This shaft turns a pair of lifting arms on an outdoor washing robot, ten of which are built a year. From its middle, it runs in plain bushes of 16 mm bore and 12 mm length whose inner faces stand at ±149 mm, and it carries five welded steel plates, each 6 mm thick: arm lugs centred at ±140, two actuator levers at 22.5 and 49.5, and a spring lever at −36. The actuator pulls with 1500 N on a 68 mm lever and the spring with 320 N on a 48 mm lever, and all five plates must sit at set angles to each other before they are welded.

Welding five plates at the right place and angle would normally take a jig. Here the shaft does most of that work. It steps from 26 mm near the middle down to 24, 22 and 20 mm, and every plate slides on from an end until it meets its own shoulder. A flat 1.5 mm deep on each seat sets the angle. The flats all face the same way, so they are milled in one set-up. The plates' laser-cut holes are 0.2 mm wider than their seats, so a plate can still turn by half a degree or more, which is over 2 mm at the end of a 254 mm arm. Both arms are therefore clamped flat on a table, and the two actuator levers lined up by their pin, pressed against the end of both slots where the actuator pulls, before anything is welded.

The journals are just under 16 mm, with shoulders at ±148.5 mm to limit end play.

With 1500 N and 320 N between the bushes, bending reaches about 93 N m at the 22 mm seat. Counted as a 20.5 mm round bar because of the flat, that is 110 MPa. The actuator's 102 N m of torque, if one arm took it all, adds 60 MPa of shear there.

Stainless 304 bears this, welds to the steel plates and needs no coating in the wet.

The part in build123d (millimetres):

```python
"""Cross shaft."""

from build123d import *

SIDES = (1, -1)  # left, right
LUG = 6  # thickness of lugs, levers and feet
ARM_X = 140
SHAFT_D = 20
SHAFT_PLAY = 0.02
JOURNAL_D, PIVOT_PLATE_X, PIVOT_PLATE_T = 16, 150, 15
CROSS_COLLAR, LEVER_SEAT, SPRING_SEAT, FLAT = 26, 24, 22, 1.5  # each step of the cross shaft has a flat, which clocks its lever or lug
ACTUATOR_X = 36
CLEVIS_GAP = 21
CUT = Mode.SUBTRACT


def block(x0, x1, y0, y1, z0, z1, mode=Mode.ADD):
    with Locations(((x0 + x1) / 2, (y0 + y1) / 2, (z0 + z1) / 2)):
        Box(x1 - x0, y1 - y0, z1 - z0, mode=mode)


def turned(*corners):
    """Half a section, through corners (radius, z)."""
    return Face(Wire.make_polygon([(r, 0, z) for r, z in corners]))


def shaft_outline(start, steps):
    """Corners (radius, z) of a stepped shaft, with lead-ins on its ends and shoulders."""
    corners, sizes = [], [0, *[d for d, _ in steps], 0]
    for k, (d, end) in enumerate(steps):
        r = (d - SHAFT_PLAY) / 2
        first, last = (0 if other > d else 0.4 if other else 1 for other in (sizes[k], sizes[k + 2]))
        corners += [(r - first, start)] * bool(first) + [(r, start + first), (r, end - last)] + [(r - last, end)] * bool(last)
        start = end
    return corners


CROSS_SHOULDER, CROSS_END = PIVOT_PLATE_X - 1.5, PIVOT_PLATE_X + PIVOT_PLATE_T - 2
LEVER_X, LUG_X = [ACTUATOR_X + s * (CLEVIS_GAP + LUG) / 2 for s in SIDES], ARM_X - LUG / 2
CROSS_STEPS = (-CROSS_END, [(JOURNAL_D - 0.03, -CROSS_SHOULDER), (SHAFT_D, -LUG_X), (SPRING_SEAT, LUG / 2 - ACTUATOR_X), (LEVER_SEAT, LEVER_X[1] + LUG / 2), (CROSS_COLLAR, LEVER_X[0] - LUG / 2),
                            (LEVER_SEAT, LUG_X), (SHAFT_D, CROSS_SHOULDER), (JOURNAL_D - 0.03, CROSS_END)])  # each lever and lug stops on a shoulder
CROSS_FLATS = [(d, z0, z1) for (_, z0), (d, z1) in zip(CROSS_STEPS[1], CROSS_STEPS[1][1:-1]) if d < CROSS_COLLAR]

with BuildPart() as shaft:
    revolve(turned((0, -CROSS_END), *shaft_outline(*CROSS_STEPS), (0, CROSS_END)), Axis.Z)
    for d, z0, z1 in CROSS_FLATS:
        block(d / 2 - FLAT, d, -d, d, z0, z1, CUT)

result = shaft.part
```
